- Tightens one of two swivel locks on a vise, by hand and without tools.
- Datum: its seat, a round spot face 22 mm across in the iron body, with a 13 mm bolt hole in the middle.
- Bolt: M12 x 1.75 from below, kept from turning. Its end stands 13.5 mm above the seat when locked.
- Bar: 8 mm rod, 93 mm long with 10.5 mm heads, which must slide across through the part and clear the bolt's end.
- The body's upright side is 27 mm from the bolt's axis.
- Effort: 8.3 N m, from about 100 N on the bar; bolt tension 3.5 kN.
- Handled often, in damp air. 8,000 a year.

The bar has to cross above the bolt, so this is a tall round nut rather than a standard hexagon. It is turned from free-cutting steel bar, tapped, cross-drilled and plated.

Its diameter is 20 mm, which leaves 1 mm all round in the spot face. Against the iron it bears on the ring outside the 13 mm hole: 3.5 kN / 181 mm² = 19 MPa.

The M12 thread engages the bolt over 13.5 mm, more than one diameter. The bar's hole is centred 23.5 mm above the seat, so the bar's underside passes 6 mm above the bolt's end. At 8.3 mm it lets the bar slide freely. The tapping drill runs on into this hole, which gives the tap room beyond the thread it needs.

The nut ends at 31.5 mm, leaving nearly 4 mm of steel above the bar's hole, with a 1 mm chamfer for the hand.

CAD program (FreeCAD, mm):

```python
"""Lock nut."""

import FreeCAD as App
import Part
from FreeCAD import Vector

LOCK_D = 20
LOCK_H = 31.5
LOCK_TAP = (10.2, 12, 21, 24)
BAR_AT = 23.5
BAR_HOLE = 8.3


def turned(points):
    """A solid of revolution about z, from (radius, z) points."""
    outline = [Vector(r, 0, z) for r, z in points]
    face = Part.Face(Part.makePolygon(outline + outline[:1]))
    return face.revolve(Vector(0, 0, 0), Vector(0, 0, 1), 360)


def tapped(drill, thread, thread_deep, deep):
    """A blind tapped hole that runs up z from its mouth."""
    return turned([(0, 0), (thread / 2, 0), (thread / 2, thread_deep), (drill / 2, thread_deep), (drill / 2, deep), (0, deep + 0.3 * drill)])


# one half of the bar hole to each side of the axis
bar_hole = [
    Part.makeCylinder(BAR_HOLE / 2, LOCK_D, Vector(0, 0, BAR_AT), Vector(side, 0, 0))
    for side in (1, -1)
]

nut = Part.makeCylinder(LOCK_D / 2, LOCK_H)
top_edges = [e for e in nut.Edges if e.CenterOfMass.z > LOCK_H - 0.01]
nut = nut.makeChamfer(1, top_edges)
nut = nut.cut(tapped(*LOCK_TAP))
for half in bar_hole:
    nut = nut.cut(half)

result = nut
Part.show(result)
```
